The wrist of a palletizing arm hangs on this shaft and swings about it as the forearm rises and falls. Working outward from the middle, it passes through the forearm's 90 mm wide nose, bored 25 mm, then on each side a 13 mm spacer and a 6005 bearing (25 mm bore, 12 mm wide) that sits in the wrist housing; a 29 mm washer with a countersunk M6 screw closes each end and must clamp the whole row. Fitters have to draw the shaft out sideways. The near bearing can load it with 5 kN when the arm is run onto its stop. Yearly quantity: 300.

One plain diameter does everything here. With no shoulder, the shaft slides out to either side, and both bearing seats are turned in one pass, so they are in line. It is 24.98 mm, a slip fit in nose and bearings.

The row measures 45 + 13 + 12 = 70 mm from the middle to each outer face. The shaft ends at 69.5 mm, 139 mm overall, so each washer bears on its inner ring and not on the shaft. An M6 thread 14 mm deep in each end takes the screw.

The bearing's middle is 19 mm outside the nose. At 5 kN the bending there is 5,000 x 19 / 1,534 = 62 MPa. 42CrMo4 has ample reserve for shocks. The tapped holes end outside the nose's face, so they do not weaken that section.

CAD program (CadQuery, mm):

```python
"""Wrist shaft. Its end screws clamp both inner rings and both spacers against the forearm's nose"""

import math
import cadquery as cq

LEAD_IN = 0.5
PITCH = {3: 0.5, 4: 0.7, 5: 0.8, 6: 1.0, 8: 1.25, 10: 1.5, 12: 1.75, 14: 2.0}
PIVOT_BEARING_BORE = 25
PIVOT_BEARING_WIDTH = 12
NOSE_HALF = 45
SPACER_LENGTH = 13
WRIST_BEARING = NOSE_HALF + SPACER_LENGTH
WRIST_WASHER = WRIST_BEARING + PIVOT_BEARING_WIDTH
END_THREAD = 14
SLIP = 0.02


def tap_drill_depth(size, depth):
    return depth + math.ceil(3 * PITCH[size])


def tapped(body, face, size, depth):
    """A blind tapped hole in the middle of a face; the tap drill goes three pitches further."""
    return (
        body.faces(face)
        .workplane(origin=(0, 0, 0))
        .cboreHole(size - PITCH[size], size, depth, tap_drill_depth(size, depth))
    )


SHAFT_HALF = WRIST_WASHER - 0.5

shaft = (
    cq.Workplane("XY")
    .cylinder(2 * SHAFT_HALF, (PIVOT_BEARING_BORE - SLIP) / 2)
    .faces("<Z or >Z")
    .edges()
    .chamfer(LEAD_IN)
)
for end in ("<Z", ">Z"):
    shaft = tapped(shaft, end, 6, END_THREAD)

result = shaft
```
